This piece lines a toy vehicle's cab, gives its open windows dark frames and holds two 3 mm lamps; 60,000 are needed a year. With x to the tail and z up from the floor, the cab's inside at z = 32 spans x = -3.4 to 43.5 and y = ±24.5; all four walls lean in 2° up to a ceiling at 103.5. Door openings span x = 2.5 to 22.8, z = 59 to 100.5; side windows x = 24 to 39.3, z = 73.3 to 100.5; the windscreen y = ±20.5, z = 77 to 103.2; the rear window y = ±17, z = 79.5 to 95. The lamps shine forward through the windscreen at y = ±14, z = 100.6. Below, a gearbox 27 wide and 73.5 high passes through the front. Behind x = 28 stay above z = 70, and leave leads free at the back at y = ±11 to ±17 up to z = 76. The cab floor, screwed in from below afterwards, has its top at z = 74 and ends at x = 41.4, under the piece's back wall, which it holds up. It sees indoor play and no load.

The piece is a frame, not glazing, so I mould it in black ABS as a tube with no roof. The core then passes right through, and the cab's 2° lean serves as draft. Four slides form the openings. The wall is 1.2 mm and stands 0.2 mm off the cab.

Each opening is 0.8 mm smaller all round than the cab's, so a dark rim shows like a window seal. The windscreen opening stops below the lamps and leaves a band across the top. Behind that band, two blocks make sockets 5.7 mm long, bored 3.08 mm so that the lamps slip in and can be glued.

The skirt reaches down to z = 57 ahead of x = 27, then steps up to between 71 and 74 behind. A notch up to z = 74 clears the gearbox in front, and two notches at the back let the leads bow.

The step to z = 74 begins at x = 40, just ahead of the back wall's inside at 40.6, so it clears the cab floor and leaves 1.3 mm of frame at each side window's lower rear corner. Begun at x = 38.5, it would leave only 0.3 mm; that neck might not fill or might snap, and the rim would show a gap there.

The model, in CadQuery:

```python
"""Window insert."""

import math
import cadquery as cq

WALL = 2  # the cab's
CASE_WALL = 1.5  # the cab floor's
RIB_DRAFT = 0.6
PLAY = 0.2  # running fits between mouldings
SLIP = 0.08  # bonded seats
HULL_W = 26.5
SEAM_Z = 32
LEAN = 2
CAB_X, ROOF_Z = (-5.4, 45.5), 105.5
COWL_W = 16.2
DOOR_WINDOW = [(2.5, 59, 1.5), (19.5, 59, 2.5), (22.8, 72, 3), (22, 100.5, 1.5), (2.5, 100.5, 1.5)]
SIDE_WINDOW = [(24.6, 73.3, 1.5), (39.3, 73.3, 1.5), (38, 100.5, 1.5), (24, 100.5, 1.5)]
WINDSCREEN = [(-20.5, 77, 1.5), (20.5, 77, 1.5), (19.8, 103.2, 1), (-19.8, 103.2, 1)]  # y, z
REAR_WINDOW = [(-17, 79.5, 1.5), (17, 79.5, 1.5), (17, 95, 1.5), (-17, 95, 1.5)]
INSERT_WALL, INSERT_Z, INSERT_RIM, INSERT_STEP_X = 1.2, 57, 0.8, 27
LAMP_W, LAMP_Z, LAMP_SOCKET = 14, 100.6, 5.7
FLOOR_Z = 74
DASH = ((0.8, 11.5, -16, 16), 77)  # plan and top
CONSOLE = ((14, 40.2, 9.5, 20.6), 77.5)  # on the cab floor, hollow over the leads' plugs
CONSOLE_WAY = (11, 17)  # open at the back, for the leads' bows
LED_D = 3


def tan(angle):
    return math.tan(math.radians(angle))


def inset(points, by):
    """The corners of the outline that lies so far inside this one."""
    ring = [cq.Vector(x, y, 0) for x, y, _ in points]
    moved = []
    for k, (_, _, radius) in enumerate(points):
        a = (ring[k] - ring[k - 1]).normalized()
        b = (ring[(k + 1) % len(ring)] - ring[k]).normalized()
        corner = ring[k] + cq.Vector(-a.y - b.y, a.x + b.x, 0) * (by / (1 + a.dot(b)))
        moved.append((corner.x, corner.y, radius and max(radius - by, 0.6)))
    return moved


def outline(points):
    """A sketch through these corners; a third number rounds its corner."""
    ring = [(x, y) for x, y, _ in points]
    sketch = cq.Sketch().polygon(ring + ring[:1])
    for x, y, radius in points:
        if radius:
            sketch = sketch.vertices(cq.selectors.NearestToPointSelector((x, y, 0))).fillet(radius).reset()
    return sketch


FLANK = cq.Plane(
    origin=(0, -HULL_W - SEAM_Z * tan(LEAN), 0), xDir=(1, 0, 0), normal=(0, -1, tan(LEAN))
)  # the body's leaning left side


def front_at(z):
    return CAB_X[0] + (z - SEAM_Z) * tan(LEAN)


INSERT_TOP = ROOF_Z - WALL - 0.1
LAMP_X = front_at(LAMP_Z) + WALL + PLAY + LAMP_SOCKET
NOTCH = [(1 - COWL_W, INSERT_Z), (COWL_W - 1, INSERT_Z), (COWL_W - 2.2, FLOOR_Z), (2.2 - COWL_W, FLOOR_Z)]  # clears the lift gearbox


def console_way(wall=0):
    (inner, outer), top = CONSOLE_WAY, CONSOLE[1] - CASE_WALL
    return outline(inset([(inner, INSERT_Z, 0), (outer, INSERT_Z, 0), (outer - 0.4, top, 0), (inner + 0.4, top, 0)], wall))


def insert_solid(wall=0):
    gap = WALL + PLAY + wall
    return (
        cq.Workplane("XY", origin=((CAB_X[0] + CAB_X[1]) / 2, 0, SEAM_Z))
        .rect(CAB_X[1] - CAB_X[0] - 2 * gap, 2 * (HULL_W - gap))
        .extrude(INSERT_TOP - SEAM_Z, taper=LEAN)
    )


def insert_reliefs():
    """What the insert's skirt lacks: it steps up toward the back, over the cab floor's rear edge, over the leads and over the gearbox in front."""
    skirt = (
        cq.Workplane("XZ")
        .polyline([(CAB_X[0], 0), (CAB_X[1], 0), (CAB_X[1], FLOOR_Z), (INSERT_STEP_X + 1, FLOOR_Z - 3), (INSERT_STEP_X, INSERT_Z), (CAB_X[0], INSERT_Z)])
        .close()
        .extrude(HULL_W, both=True)
    )
    rear = (
        cq.Workplane("XZ")
        .polyline([(CAB_X[1] - 6, INSERT_Z), (CAB_X[1], INSERT_Z), (CAB_X[1], FLOOR_Z), (CAB_X[1] - 5.5, FLOOR_Z)])
        .close()
        .extrude(HULL_W, both=True)
    )  # begins behind the side windows
    leads = cq.Workplane("YZ", origin=(CAB_X[1] - 7, 0, 0)).placeSketch(console_way(-0.5)).extrude(7)
    gearbox = (
        cq.Workplane("YZ", origin=(CAB_X[0], 0, 0))
        .polyline(NOTCH)
        .close()
        .extrude(DASH[0][0] + CASE_WALL + PLAY - CAB_X[0])
    )
    return skirt.union(rear).union(leads).union(leads.mirror("XZ")).union(gearbox)


frame = insert_solid().cut(insert_solid(INSERT_WALL))

lamp_x0, lamp_x1 = front_at(INSERT_TOP) + WALL + 0.8, LAMP_X + 0.03
lamp_blocks = (
    cq.Workplane("XY", origin=((lamp_x0 + lamp_x1) / 2, 0, INSERT_TOP))
    .pushPoints([(0, -LAMP_W), (0, LAMP_W)])
    .rect(lamp_x1 - lamp_x0, 2 * 3.4)
    .extrude(LAMP_Z - 2.9 - INSERT_TOP, taper=RIB_DRAFT)
)
frame = frame.union(lamp_blocks).cut(insert_reliefs())

for window in (DOOR_WINDOW, SIDE_WINDOW):
    opening = (
        cq.Workplane(FLANK)
        .workplane(offset=-WALL)
        .placeSketch(outline(inset(window, INSERT_RIM)))
        .extrude(-2, taper=3)
    )
    frame = frame.cut(opening).cut(opening.mirror("XZ"))

windscreen = (
    cq.Workplane("YZ", origin=(CAB_X[0], 0, 0))
    .placeSketch(outline(inset([(y, min(z, LAMP_Z - 2.1), r) for y, z, r in WINDSCREEN], INSERT_RIM)))
    .extrude(1.5 - CAB_X[0])
)
rear_window = (
    cq.Workplane("YZ", origin=(CAB_X[1] - 7, 0, 0))
    .placeSketch(outline(inset(REAR_WINDOW, INSERT_RIM)))
    .extrude(7)
)
leds = (
    cq.Workplane("YZ", origin=(CAB_X[0], 0, 0))
    .pushPoints([(-LAMP_W, LAMP_Z), (LAMP_W, LAMP_Z)])
    .circle((LED_D + SLIP) / 2)
    .extrude(LAMP_X + 1 - CAB_X[0])
)

result = frame.cut(windscreen).cut(rear_window).cut(leds)
```
